- A bar along the front edge of a tilting stone table. It backs two folding rests that carry the slab's lower edge when the table stands at 85°.
- Datum: the middle of the bar. The table frame's front face lies 66 mm behind it.
- The rests are 40 mm square and fold flat between bar and frame. Each turns on a 16 mm pin at mid-height, 850 either side of the middle.
- Mounts join bar and frame 63 mm to each side of every pin.
- Two upright M16 screws, 800 either side, pass through the bar to square a slab.
- The slab's underside is 120 above the datum, and the bar must stay below it.
- Load: each raised rest presses forward near the bar's upper edge with 18 kN.
- Wet, gritty; 60 a year.

Each 18 kN push falls close to midway between two mounts 126 mm apart, so the bar bends only locally. A 100 x 50 x 4 hollow section in S235 gives 18,000 × 126 / 4 / 17,600 = about 32 MPa at the pin hole. Its 50 mm depth leaves 41 mm to the frame, enough for a 40 mm rest to fold into.

At 100 high, the top stays 70 under the slab. The section is sawn to 2,504 and its ends deburred.

The pin holes are 16.5 and go through the rear wall only, so the front wall shuts the pin in. The two upright holes are also 16.5 and pass through both walls, clear of the M16 screws.

The part in OpenSCAD (millimetres):

```openscad
// Stop bar.

$fn = 96;

EDGE_BREAK = 0.3;
DECK_H = 100;
BAR_W = 50;
BAR_HALF = 1252;
WALL = 4;
STOP_X = 800;
STOP_HOLE = 16.5;
REST_X = 850;
REST_HOLE = 16.5;
eps = 0.01;

// Hull of one upright child at each corner centre of a rounded w x h section.
module corners(w, h, r) {
    hull()
        for (x = [-1, 1], y = [-1, 1])
            translate([x * (w / 2 - r), y * (h / 2 - r), 0])
                children();
}

// EN 10210 hollow section, centred on the z axis, both sawn ends deburred.
module tube(half, w, h, wall) {
    ro = 1.5 * wall;
    ri = 0.5 * wall;
    wi = w - 2 * wall;
    hi = h - 2 * wall;

    difference() {
        corners(w, h, ro) {
            cylinder(h = 2 * half, r = ro - EDGE_BREAK, center = true);
            cylinder(h = 2 * (half - EDGE_BREAK), r = ro, center = true);
        }
        corners(wi, hi, ri)
            cylinder(h = 2 * (half + eps), r = ri, center = true);
        for (end = [0, 1])
            mirror([0, 0, end])
                translate([0, 0, half - EDGE_BREAK])
                    corners(wi, hi, ri)
                        cylinder(h = EDGE_BREAK + eps, r1 = ri, r2 = ri + EDGE_BREAK + eps);
    }
}

difference() {
    rotate([90, 0, 90])
        tube(BAR_HALF, BAR_W, DECK_H, WALL);

    // Rest pivots, through the +y wall only
    for (x = [REST_X, -REST_X])
        translate([x, 0, 0])
            rotate([-90, 0, 0])
                cylinder(h = BAR_W, d = REST_HOLE);

    // Stops, through both walls
    for (x = [-STOP_X, STOP_X])
        translate([x, 0, 0])
            cylinder(h = 2 * DECK_H, d = STOP_HOLE, center = true);
}
```
